Operators of a wafer dryer see and touch the front of its round door. At present that is a steel plate with a bare edge and eight flush screw heads. Please design the cover that goes over it.

All sizes are from the door's centre. The plate is flat, 4 mm thick and 250 mm across, with a 178 mm window opening that must stay clear. Two arms of the same plate, 142 mm high, run out to the hinge bar on the left and to 139 under the handle on the right. Four holes at ±79 / ±79 lead through it to M4 inserts 8 mm long, which also hold the plate to the part behind; the screws should fill their whole thread. The inserts' holes go right through that part, which is 10 mm thick there. The flush heads lie at a radius of 102.

On the left, the hinge bar's face stands at 133. On the right, the handle's feet begin at 126. Both rise in front of the plate and swing with the door. Buttons and lamps on the machine's front start at a radius of 172.

It carries no load beyond its screws and people's hands. Water drips on it, and it gets wiped weekly. 200 a year.

The cover is a flat ring, 280 mm outside and 178 mm inside. It hides the screw heads and overhangs the plate's round edge by up to 15 mm, yet stays 32 mm short of the buttons and lamps. Of the arms' upper and lower edges, 12 mm stays bare beside the hinge bar and 5 mm beside the handle.

Polypropylene suits a part that is wetted and wiped and carries little. It is routed from 12 mm sheet in one set-up, face up, so 200 a year need no mould.

Two straight cuts make room for the neighbours. The left one, at 131 mm, leaves 2 mm to the hinge bar. The right one, at 125.7 mm, leaves 0.3 mm to the handle.

The whole front rim is rounded to 3 mm, along both straight cuts too, and the window's edge has a 3 mm bevel. If only the round part were rounded, the cuts would stay square at the front, and 109 mm of that edge lies beside the handle, where fingers reach in. Where the cuts meet the round part, the outline turns on a 12 mm radius, so that the rounding runs on without a ridge.

Four 4.5 mm holes are countersunk for M4 heads, which then lie flush and don't catch a cloth. A 25 mm screw passes 12 mm of ring and 4 mm of plate and reaches 9 mm farther, right through the 8 mm insert.

The model, in CadQuery:

```python
"""Door ring."""

import cadquery as cq

THICK = 12
DOOR_D, DOOR_LEFT, DOOR_RIGHT, WINDOW_D, DOOR_SCREW = 280, -131, 126, 178, 79
DOOR_EDGE = 3  # radius of the ring's rim and bevel of its window
DOOR_CORNER = 12  # radius of the outline where the straight cuts meet the round part
FLAT_HEAD = 2.24  # an ISO 10642 head, in thread diameters

disc = cq.Workplane("XY").circle(DOOR_D / 2).extrude(THICK)

door = (
    cq.Workplane("XY")
    .box(DOOR_RIGHT - 0.3 - DOOR_LEFT, 2 * DOOR_D, THICK, centered=(False, True, False))
    .translate((DOOR_LEFT, 0, 0))
)

result = (
    disc.intersect(door)
    .edges("|Z")
    .fillet(DOOR_CORNER)
    .faces(">Z")
    .edges()
    .fillet(DOOR_EDGE)  # after the straight cuts, so that it follows them too
    .faces(">Z")
    .workplane(origin=(0, 0, THICK))
    .cskHole(WINDOW_D, WINDOW_D + 2 * DOOR_EDGE, 90)  # the window and its bevel
    .faces(">Z")
    .workplane(origin=(0, 0, THICK))
    .rarray(2 * DOOR_SCREW, 2 * DOOR_SCREW, 2, 2)
    .cskHole(4.5, FLAT_HEAD * 4, 90)
)
```
